- Two of these, one on each side, join a sloping mast to its strut and hold the anchor bolt of a safety line. Both tubes are 40 mm wide, so the plates stand 40 mm apart.
- Datum: the lower mast bolt. x runs up the mast, y square to it.
- Mast: M6 bolts at (0, 0) and (90, 0); the tube covers y from -20 to 20.
- Strut: M6 bolts at (-17.1, -65.5) and (14.0, -49.4). It comes from below at 27.5 degrees to the mast.
- Safety line: M10 bolt at (45, 40), carrying a link between the plates. A snap hook hangs in the link; its lowest point is 40 mm from the bolt, along the line of pull.
- Load: the line catches with 2 kN, shared by the pair, 57.5 degrees from the mast's axis and away from the strut. The strut then pulls with about 3.2 kN.
- Outdoors. 100 a year.

All the forces lie in the plane of the plate, so a flat piece does the job with no folds. I cut it by laser from 4 mm 5052-H32, then tumble and anodise it.

The outline wraps the five bolts, with its corners rounded to 4 mm. Each tube has two bolts, so the joint resists turning as well as pull. Holes are 6.6 mm for M6 and 11 mm for M10.

The narrowest edge is above the safety line's bolt. The plate ends 16 mm from that hole's centre, which leaves 10.5 mm of metal. One plate takes 1 kN: tearing out gives 1,000 / (2 x 10.5 x 4) = 12 MPa, and the bolt bears with 1,000 / (10 x 4) = 25 MPa. The strut's M6 bolts bear harder, with 3,200 / 4 / (6 x 4) = 33 MPa, which is still low. More metal there would gain nothing and would bring the edge nearer to the hook.

CAD program (CadQuery, mm):

```python
"""Strut plate. s runs up the mast from its foot pivot, n square to it; the brief's datum, the lower mast bolt, is at s = 660, n = 0."""

import math
import cadquery as cq

PLATE = 4
M6 = 6.6
M10 = 11
STRUT_U = 1125
NOSE_U = 1480
PIVOT_W, MAST_ANGLE = -75, 62.5
STRUT_BOLT_W = (465, 500)
LIFE_S, LIFE_N, LIFE_EAR = 705, 40, 16  # the lifeline ends between the strut plates, in the middle plane and above the centre of mass
GUSSET = [(616, 20), (616, -57), (634, -92), (785, -20), (785, 20), (LIFE_S + LIFE_EAR, LIFE_N + LIFE_EAR), (LIFE_S - LIFE_EAR, LIFE_N + LIFE_EAR)]
GUSSET_BOLT_S = (660, 750)


def cos(angle):
    return math.cos(math.radians(angle))


def sin(angle):
    return math.sin(math.radians(angle))


def along_mast(u, w):
    """Turns u, along the frame that mast and strut stand on, and w, square to that frame, into s and n."""
    du, dw = u - NOSE_U, w - PIVOT_W
    return dw * sin(MAST_ANGLE) - du * cos(MAST_ANGLE), dw * cos(MAST_ANGLE) + du * sin(MAST_ANGLE)


GUSSET_BOLTS = [(s, 0) for s in GUSSET_BOLT_S] + [along_mast(STRUT_U, w) for w in STRUT_BOLT_W]

result = (
    cq.Workplane("XY")
    .polyline(GUSSET)
    .close()
    .extrude(PLATE)
    .edges("|Z")
    .fillet(4)
    .faces(">Z")
    .workplane(origin=(0, 0, 0))
    .pushPoints(GUSSET_BOLTS)
    .hole(M6)
    .faces(">Z")
    .workplane(origin=(0, 0, 0))
    .pushPoints([(LIFE_S, LIFE_N)])
    .hole(M10)
)
```
